Each side of a 16.5 mm chromed ball in a small vacuum valve needs a seat that seals on it, lets it turn by hand, and keeps sealing as it wears. The seat slides in a 17 mm bore whose floor lies 8.5 mm from the ball's centre, and a 13 × 1.5 mm O-ring behind it acts as both seal and spring: squeezed by 20 to 25%, it pushes with an estimated 100 N. The line's bore is 10 mm, and 1,200 seats are needed a year.

PTFE slides on chrome with little friction, but it creeps under load, so the seat isn't clamped: it floats and the O-ring follows it up. It is turned from rod, the spherical face first, then parted off and stepped at the back.

The body is 16.9 mm across, a sliding fit in the 17 mm bore. A 13 mm spigot centres the O-ring. The step in front of the ring lies 7.35 mm from the ball's centre, which leaves 1.15 mm for the 1.5 mm cord, a squeeze of 23%. The spigot ends 0.2 mm short of the floor, so that the rubber and not the PTFE carries the load.

The bore is 10.5 mm, just clear of the flow. The spherical face touches the ball from there out to 12.3 mm, a projected area of 32 mm². So 100 N gives 3 MPa.

The model, in OpenSCAD:

```openscad
// Seat. Floats on the O-ring round its spigot, which seals behind it and presses it on the ball with about 100 N,
// also once it has crept or worn: 3 MPa on the PTFE, and 0.16 N m of friction from both seats to hold the lever.

$fn = 96;

BALL_D = 16.5;
SEAT_D = 16.9;
SEAT_BORE = 10.5;
SEAT_FACE = 5.5;
SEAT_BACK = 8.3;
SEAT_RING = [13, 1.5];
SEAT_STEP = 7.35;

module seat_profile() {
    difference() {
        for (step = [[SEAT_D, SEAT_STEP], [SEAT_RING[0], SEAT_BACK]])
            translate([SEAT_BORE / 2, SEAT_FACE])
                square([(step[0] - SEAT_BORE) / 2, step[1] - SEAT_FACE]);
        circle(d = BALL_D, $fn = 360);
    }
}

module seat() {
    rotate([0, 90, 0])
        rotate_extrude()
            seat_profile();
}

seat();
```
